Inside a survey drone's round body, one piece carries the electronics, ties the arm roots together and keeps a 3.2 kg battery (135 x 205 mm, standing from 21.5 mm below this piece's underside to 43.5 mm above it) from sliding. From the body's centre, in mm, it rests on eight M3 bosses, 132 out along each diagonal and 24 to either side; ribs begin at radius 141.5, and it must lift out past twelve 7.5 lugs at radius 142, 4° beside each diagonal and 33° past it. Four 4 mm dome studs on the x and y axes, whose tips reach in to radius 139.7, are fitted after it, each with one screw from outside. M3 fixings: power board x 78 and 124, y -58, -12 and 42; controller dampers x -124 and -84, y ±47; cable saddles (±56, ±112); radios (±20.5, -121), (-40.5, 120), (-5.5, 120), (10.5, 120), (39.5, 120). Cable grommets for 14 mm holes sit at (90, -74) and (-88, ±62), aerial leads drop at (-23, 120) and (25, 120), and two 20 wide battery straps cross at y = ±27. Yearly need: 500.

A sheet with a large hole would meet the battery with a cut edge, and a cut edge can open a lithium pack. So I bend the hole's four sides down into flanges 12 mm deep. They form a bay of 138 x 207.4 mm, which leaves the pack 1.5 mm and 1.2 mm on each side, and they stiffen the sheet round its opening. Where the straps' anchors line the long flanges, their 1.2 mm webbing leaves only 0.3 mm.

That calls for an alloy that bends: 5052-H32, 1 mm thick, with a 1 mm inside radius. The outline and all holes are laser-cut in the flat. The flanges' lower edges and ends are cut edges too, and the pack slides past them as it goes in and out; left sharp, they could open it. So they are rounded to 0.3 mm on both faces while the sheet is still flat. All other edges are deburred, except at the clinch holes, where clinching needs the metal. Then the flanges are folded on a brake and the piece is anodised.

The disc has a radius of 141 mm, with round notches of 10 mm where the lugs pass. Four more 10 mm notches at radius 142, on the x and y axes, pass the dome studs. Without them the disc's edge would overlap each stud by 1.3 mm, and the studs would have to be unscrewed from outside before the piece could lift out; with them the studs stay, and each tip has over 2 mm to spare. Slots of 3 x 21 mm behind the long flanges let the straps' anchors loop round them. Holes for the bosses are 4 mm, to take up moulding scatter. The radio holes and three of the board's six are 4.2 mm, for clinched standoffs and nuts, so nobody has to hold a loose nut underneath. The board's other three holes lie too near an edge for that: a clinched M3 standoff wants about 6 mm from its centre, but (124, -58) has 4.1 mm to the rim, and (78, -12) and (78, 42) have 4.5 mm to the strap slots. So these three are 3.4 mm holes, for M3 x 12 screws from below through plain 4 mm spacers, with lock nuts on top of the board. Their heads must be held from below, so the board goes on before the piece goes into the body, and comes off only with the piece out. Three windows save mass.

The part in build123d (millimetres):

```python
"""Deck."""

from math import cos, radians, sin
from build123d import *

CW, CCW = -1, 1
ROTORS = [  # name, bearing of the arm, hand seen from above, bearing of one blade; the aircraft faces -y
    ("front left rotor", -45, CW, 60),
    ("rear left rotor", 45, CCW, 2),
    ("rear right rotor", 135, CW, 49),
    ("front right rotor", -135, CCW, 70),
]
M3_CLEAR = 3.4
CLINCH_HOLE = {3: 4.2, 4: 7.1}  # for self-clinching nuts and standoffs
GUSSET_Y = 24
DECK_BOSS_X = 132
LIGHT_AT = (-88, 62)
RIM_LUG_R = 142
RIM_LUGS = [bearing + turn for _, bearing, _, _ in ROTORS for turn in (-4, 4, 33)]  # two over each sleeve, one between sleeves
STRAP_W = 20
STRAP_Y = 27
STRAP_SLOT_X = 76
STRAP_SLOT_W = 3
DECK_T = 1
DECK_R = 141
DECK_BEND_R = 1
DECK_NOTCH_D = 10  # the notches pass the rim's lugs and the dome's studs
LATCHES = 4
BAY, BAY_WALLS, BAY_WALL_H = (138, 207.4), (112, 184), 12  # four flanges of the deck stop the battery, and keep it off the opening's cut edge
DECK_OPENING = tuple(size + 2 * (DECK_T + DECK_BEND_R) for size in BAY)
BAY_LEG = BAY_WALL_H - DECK_T - DECK_BEND_R
DECK_HOLE = 4
DECK_WINDOWS = [((101, 12), 34, 44), ((101, -38), 34, 28), ((-105, 0), 44, 72)]
GROMMET_AT = [(90, -74), LIGHT_AT, (-88, -62)]
GROMMET_HOLE = 14
AUTOPILOT_X = -104
DAMPER_GRID = (40, 94)
RADIOS = {  # place on the deck, case, lead, place of the antenna under the belly, its length
    "Video transmitter": ((0, -121), (50, 24, 12), "video", GROMMET_AT[2], 22),
    "Data radio": ((-23, 120), (44, 24, 10), "data", (-40, 110), 45),
    "Control receiver": ((25, 120), (38, 24, 9), "receiver", (42, 110), 30),
}
RADIO_SCREW_IN = 4.5
COAX_HOLE = 8
SADDLE_X = 56
LANE_Y = 112
PDB_AT = (101, -8)
PDB_STANDOFFS = [(-23, -50), (23, -4), (23, 50)]
PDB_SPACERS = [(-23, -4), (-23, 50), (23, -50)]  # too near a strap slot or the rim for clinching: screws through plain spacers
SIDES = (1, -1)


def polar(radius, count, start=0):
    return [(radius * cos(radians(a)), radius * sin(radians(a))) for a in (start + 360 * k / count for k in range(count))]


def grid(x, y):
    return [(i * x / 2, j * y / 2) for i in SIDES for j in SIDES]


def shifted(points, by):
    return [(x + by[0], y + by[1]) for x, y in points]


DECK_SCREWS = [tuple(Vector(DECK_BOSS_X, s * GUSSET_Y).rotate(Axis.Z, bearing))[:2] for _, bearing, _, _ in ROTORS for s in SIDES]
SADDLES = grid(2 * SADDLE_X, 2 * LANE_Y)
DAMPERS = shifted(grid(*DAMPER_GRID), (AUTOPILOT_X, 0))
RADIO_SCREWS = [(x + s * (size[0] / 2 - RADIO_SCREW_IN), y) for (x, y), size, *_ in RADIOS.values() for s in SIDES]
FRAME_SCREWS = [polar(RIM_LUG_R, 1, bearing)[0] for bearing in RIM_LUGS]
STUD_NOTCHES = polar(RIM_LUG_R, LATCHES)  # the deck lifts out past the dome's studs


def bend(thickness, radius, angle, width):
    """A bend that leaves a sheet on z = 0 at x = 0, toward -x and upward."""
    with BuildPart() as part:
        with BuildSketch(Plane.YZ):
            Rectangle(width, thickness, align=(Align.CENTER, Align.MIN))
        revolve(axis=Axis((0, 0, thickness + radius), (0, 1, 0)), revolution_arc=angle)
    return part.part


def folded(thickness, radius, angle):
    """Where that bend takes the sheet beyond it."""
    return Pos(Z=thickness + radius) * Rot(Y=angle) * Pos(Z=-thickness - radius)


BAY_SIDES = [(Rot(Z=90 * k) * Pos(DECK_OPENING[k % 2] / 2), BAY_WALLS[1 - k % 2]) for k in range(4)]  # where each flange's bend begins, and its length
ANCHORS = [Rot(Z=turn) * Pos(0, s * STRAP_Y) for turn in (0, 180) for s in SIDES]


def deck_outline():
    """The flat of the deck without its flanges."""
    with BuildSketch() as deck:
        Circle(DECK_R)
        RectangleRounded(*DECK_OPENING, 2, mode=Mode.SUBTRACT)
        for at, width, length in DECK_WINDOWS:
            with Locations(at):
                RectangleRounded(width, length, 8, mode=Mode.SUBTRACT)
        with Locations(*ANCHORS), Locations((STRAP_SLOT_X + STRAP_SLOT_W / 2, 0)):
            RectangleRounded(STRAP_SLOT_W, STRAP_W + 1, 0.5, mode=Mode.SUBTRACT)
        for points, d in ((DECK_SCREWS, DECK_HOLE), (DAMPERS + SADDLES + shifted(PDB_SPACERS, PDB_AT), M3_CLEAR), (shifted(PDB_STANDOFFS, PDB_AT) + RADIO_SCREWS, CLINCH_HOLE[3]), (GROMMET_AT, GROMMET_HOLE),
                          ([at for at, *_ in RADIOS.values() if at[1] > 0], COAX_HOLE), (FRAME_SCREWS + STUD_NOTCHES, DECK_NOTCH_D)):
            with Locations(*points):
                Circle(d / 2, mode=Mode.SUBTRACT)
    return deck.sketch


with BuildPart() as deck:
    extrude(deck_outline(), DECK_T, dir=(0, 0, 1))
    for side, length in BAY_SIDES:  # lower edges and ends are rounded to 0.3 before folding, which isn't modelled
        with Locations(side * Pos(Z=DECK_T) * Rot(X=180)):
            add(bend(DECK_T, DECK_BEND_R, 90, length))
            with Locations(folded(DECK_T, DECK_BEND_R, 90)):
                Box(BAY_LEG, length, DECK_T, align=(Align.MAX, Align.CENTER, Align.MIN))

result = deck.part
```
